- A profile guide rail on a welded steel beam carries a gauge carriage. When a sheet hits the gauge, the rail is pushed sideways, and its screws must not be what holds it.
- This part is the fixed edge that the rail is pushed against at assembly.
- Datum: the rail's underside and its centre line. The rail is 23 mm wide and 1,050 mm long; its flank is flat up to 6.6 mm.
- Beside the rail, the steel seat stands 0.5 mm above the datum and ends 19 mm from the centre line.
- The guide blocks pass over it, with their lowest edge 5.5 mm above the datum.
- Load: up to 16 kN sideways at one block, whose body is 58 mm long.
- The edge must be straight and parallel to the seat.
- 480 a year.

Height is the tight dimension. The strip starts at 0.5 mm, on the seat, and the blocks sweep past at 5.5 mm. A 3 mm thick strip ends at 3.5 mm, so it touches the flat part of the rail's flank and leaves 2 mm under the blocks. Over one block's body the pressure is 16,000 / (58 × 3) = 92 MPa, which S235 carries.

I could machine the shoulder out of a thicker seat, but at over a metre it is too long for our mill. A sawn flat bar, welded on, costs little. It starts 8 mm wide; after welding, 0.5 mm is ground off its flank in the same pass as the rail's seat, so the two are parallel however the weld pulled. The finished 7.5 mm reaches from the rail's side to the edge of the seat. It runs the rail's full 1,050 mm, because the load travels with the carriage.

The model, in OpenSCAD:

```openscad
// X rail shoulder.

$fn = 96;

x_guide_rail_w = 23;
x_rail_l = 1050;
grind = 0.5;  // what is ground off a seat after welding
// a rail's shoulder is a welded strip, as the seats are too long for the mill
shoulder_w = 8 - grind;
shoulder_t = 3;

translate([-x_rail_l / 2, x_guide_rail_w / 2, grind])
    cube([x_rail_l, shoulder_w, shoulder_t]);
```
